This block is the base of a small toy that walks on bristles: it holds the bristles below and a spring motor above. Take the centre of its top face as the datum, with y to the rear and z up. The motor and a glued floor board stand on that face, within 40 mm diameter. Two motor feet are fixed at x ±12.8, y -6; they have 5.4 mm wide saddles that seat 7 mm up, leaning 5 degrees forward, and each is held by a 2 x 8 tapping screw through 2 mm of foot. A tug on the toy puts 47 N on each screw. Below, 48 tufts of 3 mm diameter need 6 mm of depth: 28 at radius 23, z -7.2, fanned out 39 degrees; 14 at radius 12.4 and 6 at radius 5.2, measured at z -2, all 20 leaning 5 degrees with their tips to the rear. We need 50,000 a year.

The block has to take glue, screws and driven-in tufts, so it is moulded in ABS. The posts and the 20 inner holes share one 5-degree lean, so the mould opens along them and cores them all. The 28 fanned holes would need a slide each; they are drilled afterwards.

Thick plastic stands only where tufts go. A 2 mm deck carries two rings 5.2 mm wide, which leave about 1 mm beside each hole, and a conical skirt 4.4 mm thick, which leaves 0.7 mm. The 5 mm posts have 1.6 mm pilots, 7 mm deep, for 6 mm of thread: 47 / (π x 2 x 6) = 1.2 MPa of shear. A small upright pad on the skirt's edge gives the gate a flat place to be cut off.

CAD program (build123d, mm):

```python
"""Brush block."""

from math import cos, radians, sin, tan
from build123d import *

DRAFT, ROOT_R = 1, 0.4  # of moulded walls, and the blend where rings and skirt leave the deck
BACK_D, DECK_T = 40, 2  # the block's flat back
MOUNT_X, MOUNT_Y, MOUNT_D, MOUNT_H = 12.8, -6, 5, 7
SKIRT_T, RIB_T = 4.4, 5.2  # the fanned rim and the two rings that hold the tufts
GATE_PAD_W, GATE_PAD_H = 3.6, 1.2  # an upright patch on the rim, where the gate is cut off
TUFT_D, TUFT_DEPTH, TUFT_PIN_TAPER = 3, 6, 0.12
OUTER_TUFTS, OUTER_R, OUTER_DROP, OUTER_LEAN = 28, 23, 7.2, 39  # the mouths of the fanned holes
INNER_RINGS = ((14, 12.4), (6, 5.2))
INNER_LEAN = 5
LEAD_IN = 0.3
FUNNEL = 0.4  # the chamfer on the posts' tops, which guides the motor's feet on
PILOT_D = 1.6


def polar(length, angle, start=(0, 0)):
    return (start[0] + length * cos(radians(angle)), start[1] + length * sin(radians(angle)))


UP = (Align.CENTER, Align.CENTER, Align.MIN)
SKIRT_EDGES = [polar(side * SKIRT_T / 2, OUTER_LEAN, (OUTER_R, -OUTER_DROP)) for side in (1, -1)]
INNER_WAY = Vector(0, *polar(1, INNER_LEAN - 90))
RIB_L = TUFT_DEPTH / cos(radians(INNER_LEAN))


def edges_at(part, z):
    """The edges that lie level at that height."""
    return part.edges().filter_by(Plane.XY).filter_by_position(Axis.Z, z - 0.01, z + 0.01)


def outer_places():
    """The mouths of the fanned holes, under the block's back; z points out of the hole."""
    first = Plane((OUTER_R, 0, -OUTER_DROP), (0, 1, 0), (sin(radians(OUTER_LEAN)), 0, -cos(radians(OUTER_LEAN))))
    return [Rot(0, 0, 360 * k / OUTER_TUFTS) * first.location for k in range(OUTER_TUFTS)]


def inner_places():
    """The mouths of the parallel holes."""
    return [Plane(Vector(*polar(r, 360 * k / count), -DECK_T) + INNER_WAY * RIB_L, (1, 0, 0), INNER_WAY).location
            for count, r in INNER_RINGS for k in range(count)]


def mount_places():
    """The tops of the posts that the motor is screwed to."""
    return [Plane(Vector(side * MOUNT_X, MOUNT_Y) - INNER_WAY * MOUNT_H, (1, 0, 0), -INNER_WAY).location for side in (-1, 1)]


def mount_post():
    with BuildPart() as post:
        peg((0, 0), MOUNT_D, -MOUNT_H - DECK_T / 2, 0)
        pin((0, 0), PILOT_D, 0, -MOUNT_H, taper=0.6 * DRAFT, mode=Mode.SUBTRACT)
        lead_in((0, 0), PILOT_D, 0, -1)
    return post.part


def block_blank():
    """The block as moulded: a deck with two posts, a conical skirt, and two leaning rings with their holes."""
    slope = tan(radians(OUTER_LEAN))
    outer, inner = SKIRT_EDGES
    with BuildPart() as block:
        with BuildSketch(Plane.XZ):
            Polygon((0, 0), (0, -DECK_T), (inner[0] + (inner[1] + DECK_T) * slope, -DECK_T), inner, outer, (BACK_D / 2, 0), align=None)
        revolve(axis=Axis.Z)
        with BuildSketch(Plane.XY.offset(outer[1])):
            Circle(outer[0])
            with Locations((outer[0], 0)):
                Rectangle(GATE_PAD_W, GATE_PAD_W, mode=Mode.INTERSECT)
        extrude(amount=GATE_PAD_H, taper=INNER_LEAN + DRAFT)
        with BuildSketch(Plane.XY.offset(-DECK_T)):
            for _, r in INNER_RINGS:
                Circle(r + RIB_T / 2)
                Circle(r - RIB_T / 2, mode=Mode.SUBTRACT)
        extrude(amount=RIB_L, dir=INNER_WAY, taper=DRAFT)
        fillet(edges_at(block, -DECK_T), ROOT_R)
        with Locations(*inner_places()):
            Cone(TUFT_D / 2, TUFT_D / 2 + TUFT_PIN_TAPER, 2 * TUFT_DEPTH, mode=Mode.SUBTRACT)
        with Locations(*mount_places()):
            add(mount_post())
    return block.part


def pin(at, d, start, end, taper=DRAFT, mode=Mode.ADD):
    """A round boss or cored hole, d across at start and narrowing toward end."""
    with BuildSketch(Plane.XY.offset(start)) as section:
        with Locations(at):
            Circle(d / 2)
    extrude(section.sketch, abs(end - start), dir=(0, 0, end - start), taper=taper, mode=mode)


def peg(at, d, start, end):
    """A drafted boss, d across at its foot, with a chamfered top that finds its saddle."""
    r, height = d / 2, end - start
    top_r = r - height * tan(radians(DRAFT))
    with BuildSketch(Plane((*at, start), (1, 0, 0), (0, -1, 0))) as section:
        Polygon((0, 0), (r, 0), (top_r, height - FUNNEL), (top_r - FUNNEL, height), (0, height), align=None)
    revolve(section.sketch, Axis((*at, 0), (0, 0, 1)))


def lead_in(at, d, z, way, size=LEAD_IN):
    """The chamfer at the mouth of a hole that goes in that way along z."""
    with Locations(Plane((*at, z), z_dir=(0, 0, way))):
        Cone(d / 2 + size, d / 2 - LEAD_IN, size + LEAD_IN, align=UP, mode=Mode.SUBTRACT)


with BuildPart() as block:
    add(block_blank())
    with Locations(*outer_places()):
        Cylinder(TUFT_D / 2, 2 * TUFT_DEPTH, mode=Mode.SUBTRACT)

result = block.part
```
